- Guides one carbon brush onto the flat armature of a 36 V motor and insulates it from the aluminium housing.
- Datum: the motor's front face; inward is plus. The housing has a 13 mm hole there, through a wall 13 mm thick.
- The armature's face is at +26.05.
- The brush is 7 mm round and 12.5 long. A spring, 5.6 mm outside and 12 long as fitted, stands behind it.
- Behind the spring lies a brass contact disc, 8.3 × 0.61 mm, with its inner face at +1.55. An M10 cap, entering from outside, clamps this disc against the holder.
- The next holder stands 21.4 mm away, centre to centre.
- The armature may reach about 120 °C.
- 60 a year.

Insulation, heat and a clean sliding bore point to phenolic rod. It is easily turned and reamed, and 60 pieces a year would not repay a mould.

The stem is 12.94 mm, which leaves room for adhesive in the housing's hole. It reaches 24.5 mm inward and stops 1.55 mm short of the armature, so a new brush is guided over 11 mm of its length. The bore is 7.1 mm, leaving 0.1 for the brush to slide.

The cap needs thread outside the motor wall, so a head 17 mm across stands 14.5 mm out. It also gives the holder a shoulder to seat against, and leaves 4.4 mm to the next head. The tapped hole is 16.05 mm deep and ends in a flat floor at +1.55. The contact disc lies on this ledge, since the 7.1 mm bore is smaller than the disc.

The part in build123d (millimetres):

```python
"""Brush holder."""

from build123d import *

LEAD = 0.3  # chamfer on the outer edges of the head and the stem's end
MOTOR_V = 67.5
MOTOR_WALL = 10
CHAMBER_L = 35.5
ARMATURE_T = 3.4
BRUSH_D = 7
BRUSH_L = 12.5
HOLDER_D, HOLDER_L, HOLDER_HEAD_D, HOLDER_HEAD_H = 13, 24.5, 17, 14.5
CAP_THREAD = 10
SPRING_L = 12
ARMATURE_V = MOTOR_V + MOTOR_WALL + (CHAMBER_L - ARMATURE_T) / 2
SPRING_V = ARMATURE_V - BRUSH_L - SPRING_L
FLIP = Rot(0, 180, 0)


def stepped(start, *steps, edge=LEAD):
    """Profile (diameter, z) of a row of cylinders (diameter, end), with the outer corners chamfered, but for those of small steps."""
    points, sizes = [], [0, *(d for d, _ in steps), 0]
    for k, (d, end) in enumerate(steps):
        points += [(d - 2 * edge, start), (d, start + edge)] if d > sizes[k] + 3 * edge else [(d, start)]
        points += [(d, end - edge), (d - 2 * edge, end)] if d > sizes[k + 2] + 3 * edge else [(d, end)]
        start = end
    return points


def lathe_section(outside, inside=None):
    """Half section of a round piece; both profiles are (diameter, z) with z rising."""
    inside = inside or [(0, outside[0][1]), (0, outside[-1][1])]
    with BuildSketch(Plane.XZ) as half:
        Polygon(*[(d / 2, z) for d, z in [*outside, *reversed(inside)]], align=None)
    return half.sketch


class Bore(BasePartObject):
    """A hole that goes down from its location, with a lead-in or under a counterbore (diameter, depth)."""

    def __init__(self, d, depth, lead=0, counterbore=None):
        mouth = [(d + 2 * lead, 0), (d, -lead)] if lead else [(d, 0)]
        if counterbore:
            mouth = [(counterbore[0], 0), (counterbore[0], -counterbore[1]), (d, -counterbore[1])]
        half = Face(Wire.make_polygon([(x / 2, 0, z) for x, z in [(0, 0), *mouth, (d, -depth), (0, -depth)]]))
        super().__init__(Solid.revolve(half, 360, Axis.Z), mode=Mode.SUBTRACT)


HOLDER_OUTSIDE = stepped(-HOLDER_HEAD_H, (HOLDER_HEAD_D, 0), (HOLDER_D - 0.06, HOLDER_L))
HOLDER_BORE, HOLDER_THREAD_L = BRUSH_D + 0.1, SPRING_V - MOTOR_V + HOLDER_HEAD_H  # the contact disc lies on the floor of the tapped hole


def mouth(x, width, lead):
    """The lead-in of a gap that opens at x, toward the side that the lead's sign gives."""
    with BuildSketch() as outline:
        Polygon((x, width / 2 + abs(lead)), (x - lead, width / 2), (x - lead, -width / 2), (x, -width / 2 - abs(lead)), align=None)
    return outline.sketch


with BuildPart() as holder:
    revolve(lathe_section(HOLDER_OUTSIDE), Axis.Z)
    Hole(HOLDER_BORE / 2)
    with Locations(Pos(0, 0, -HOLDER_HEAD_H) * FLIP):
        Bore(CAP_THREAD, HOLDER_THREAD_L)

result = holder.part
```
